- Clamps a 15 in carbon propeller onto its motor and spreads the pressure over the hub.
- Heights count from the hub's outer face. The hub is 22 mm across and 3.3 thick.
- The motor's 4 mm shaft stands 2 mm out of the hub, on the axis.
- Two 3.2 mm holes pass through the hub, 12 apart, over M3 threads 6 deep in the motor's bell.
- It turns at up to 6,800 rpm, so it must run true and balanced, with nothing standing proud to catch a finger or a lead.
- Thrust is less than 43 N and may pull the propeller off the motor; torque peaks at 0.55 N m.
- 240 a year.

Balance and a flat clamping face are the main demands, so the cap is a plain disc turned from 6061-T6 bar and faced on the side that presses on the hub.

It is 2.5 mm thick, so the shaft's end stays 0.5 below the surface. The 4.1 mm bore fits closely over the shaft and centres the cap.

Two countersunk M3 screws leave nothing proud. Their countersinks are 6.8 across and 1.7 deep, with 0.8 of straight hole under them. They reach 9.4 mm from the axis, which is why the disc is 20 across: it keeps a 0.6 rim outside them, 0.3 once the edge is broken, and still lies within the hub. M3 x 10 screws leave 4.2 mm in the bell's thread.

The screw holes are drilled and countersunk in a jig after turning, and the outer edge is broken by 0.3.

CAD program (OpenSCAD, mm):

```openscad
// Propeller cap.

$fn = 96;

M3_CLEAR = 3.4;
PROP_SCREW_PITCH = 12;
PROP_CAP_D = 20;
PROP_CAP_T = 2.5;
PROP_CAP_BORE = 4.1;
PROP_CAP_EDGE = 0.3;
COUNTERSINK_D = 6.8;

eps = 0.01;

// Disc with a chamfered top edge
module cap_body() {
    r = PROP_CAP_D / 2;
    rotate_extrude()
        polygon([
            [0, 0],
            [r, 0],
            [r, PROP_CAP_T - PROP_CAP_EDGE],
            [r - PROP_CAP_EDGE, PROP_CAP_T],
            [0, PROP_CAP_T]
        ]);
}

// Through hole with a 90 degree countersink, open at the top of the cap
module countersunk_hole() {
    r = M3_CLEAR / 2;
    sink_r = COUNTERSINK_D / 2;
    rotate_extrude()
        polygon([
            [0, -eps],
            [r, -eps],
            [r, PROP_CAP_T - (sink_r - r)],
            [sink_r + eps, PROP_CAP_T + eps],
            [0, PROP_CAP_T + eps]
        ]);
}

difference() {
    cap_body();

    translate([0, 0, -eps])
        cylinder(d = PROP_CAP_BORE, h = PROP_CAP_T + 2 * eps);

    for (x = [-1, 1] * PROP_SCREW_PITCH / 2)
        translate([x, 0, 0])
            countersunk_hole();
}
```
